Design the piece that closes a small quadcopter's rear end and carries its video antenna. Take x toward the tail from the rotors' centre and z from the floor's underside. The shell is 40 mm wide inside and 44 outside; its deck's underside is at z = 26, and its rear edge runs from (95, 2) through (98, 4) to (106.5, 28). The floor, 2 mm thick, ends at x = 93.5, and two 2.2 mm tapping screws, 6.5 mm long, come up through it at (89.5, ±9). The antenna weighs 11 g and screws onto a bulkhead jack with a 6.35 mm thread, 7.5 mm long, and a hexagon 8 mm across flats; its sleeve is 7.6 mm in diameter and is turned by hand. A hanging hook's toe, of 1.4 mm wire, lies on the centre line under the deck, from x = 97 to 102 and down to z = 23.9. One piece is needed.

The jack decides the inside. It sits at z = 19 in a 2 mm wall, which leaves 5.5 mm of thread for the antenna. In front of the wall a channel 8.4 mm wide keeps the hexagon from turning when the antenna is screwed on; behind it a 10 mm well clears the sleeve. The channel is open in front, so the jack is glued in, or it would slide forward when the antenna is offered up.

A plug with 0.2 mm of play reaches into the shell. Its foot is solid up to z = 8.5, so the two 1.7 mm pilot holes, 5.2 deep, end 1.3 mm below its top. On both sides of the jack the plug is hollow, with 1.6 mm walls at its sides and top and 2.4 mm beside the channel. A slot 3 mm wide passes under the hook's toe.

Resin printing suits one piece with a narrow channel, thin walls and small pilots. The resin is more brittle than PETG, so the tapping screws must be driven gently. The back's side and top edges are rounded by 2 mm.

CAD program (CadQuery, mm):

```python
"""Tail."""

import cadquery as cq

SIDES = (-1, 1)
HALF_W = 22
WALL = 2
FLOOR_T = 2
DECK = 28
INNER_W = HALF_W - WALL
FLOOR_REAR = 93.5
SHELL_REAR = [(106.5, DECK), (98, 4), (95, FLOOR_T)]
FIT = 0.2
TAIL_BACK = [(101.5, 0), (110, DECK)]
TAIL_PLUG, TAIL_FRONT, TAIL_FOOT, TAIL_WALL, TAIL_HOLLOW = 86, 94, 8.5, 1.6, 99
TAIL_SCREW_X = 89.5
TAIL_SCREW_Y = 9
TAIL_PILOT = 1.7
TAIL_PILOT_DEPTH = 5.2
SMA_Z, SMA_WALL, SMA_D, SMA_FLATS, SMA_WELL = 19, (102, 104), 6.35, 8, 10  # RP-SMA, 1/4-36 thread
HOOK_D = 1.4
HOOK_X = (-50.8, 101.5)
HOOK_LOW = -WALL - HOOK_D / 2 - 0.7

seam = [(x + FIT, z) for x, z in SHELL_REAR + [(FLOOR_REAR, FLOOR_T), (FLOOR_REAR, 0)]]
lean = (SHELL_REAR[0][0] - SHELL_REAR[1][0]) / (SHELL_REAR[0][1] - SHELL_REAR[1][1])
top = DECK - WALL - FIT

tail = cq.Workplane("XZ").polyline(seam + TAIL_BACK).close().extrude(HALF_W, both=True)
back = ((TAIL_BACK[0][0] + TAIL_BACK[1][0]) / 2, 0, DECK / 2)
tail = tail.faces(cq.selectors.NearestToPointSelector(back)).edges("not <Z").fillet(2)

# plug that reaches into the shell
plug = (
    cq.Workplane("XZ")
    .polyline([
        (TAIL_PLUG, FLOOR_T),
        (SHELL_REAR[1][0], FLOOR_T),
        (SHELL_REAR[1][0] + lean * (top - FLOOR_T), top),
        (TAIL_FRONT, top),
        (TAIL_FRONT, TAIL_FOOT),
        (TAIL_PLUG, TAIL_FOOT),
    ])
    .close()
    .extrude(INNER_W - FIT, both=True)
)
tail = tail.union(plug)

# hollow on both sides of the antenna's jack
hollow = (
    cq.Workplane("XZ")
    .workplane(offset=SMA_WELL / 2 + TAIL_WALL)
    .polyline([
        (TAIL_PLUG, TAIL_FOOT),
        (TAIL_HOLLOW, TAIL_FOOT),
        (TAIL_HOLLOW + lean * (top - TAIL_WALL - TAIL_FOOT), top - TAIL_WALL),
        (TAIL_PLUG, top - TAIL_WALL),
    ])
    .close()
    .extrude(INNER_W - FIT - 2 * TAIL_WALL - SMA_WELL / 2)
)
tail = tail.cut(hollow).cut(hollow.mirror("XZ"))

# channel whose sides keep the jack's hexagon from turning
channel = cq.Workplane("XY", origin=(TAIL_FRONT, 0, SMA_Z - SMA_WELL / 2)).box(
    SMA_WALL[0] - TAIL_FRONT, SMA_FLATS + 2 * FIT, top - SMA_Z + SMA_WELL / 2, centered=(False, True, False)
)
tail = tail.cut(channel)

jack = cq.Workplane("YZ", origin=(TAIL_PLUG, 0, SMA_Z)).circle(SMA_D / 2 + FIT).extrude(30)
well = cq.Workplane("YZ", origin=(SMA_WALL[1], 0, SMA_Z)).circle(SMA_WELL / 2).extrude(20)
tail = tail.cut(jack).cut(well)

# passes under the hook's toe
toe = cq.Workplane("XY", origin=(HOOK_X[1] + HOOK_D - 10, 0, DECK + HOOK_LOW - HOOK_D)).box(
    10, 3, top - DECK - HOOK_LOW + HOOK_D, centered=(False, True, False)
)
tail = tail.cut(toe)

pilots = (
    cq.Workplane("XY", origin=(0, 0, FLOOR_T))
    .pushPoints([(TAIL_SCREW_X, side * TAIL_SCREW_Y) for side in SIDES])
    .circle(TAIL_PILOT / 2)
    .extrude(TAIL_PILOT_DEPTH)
)
tail = tail.cut(pilots)

result = tail
```
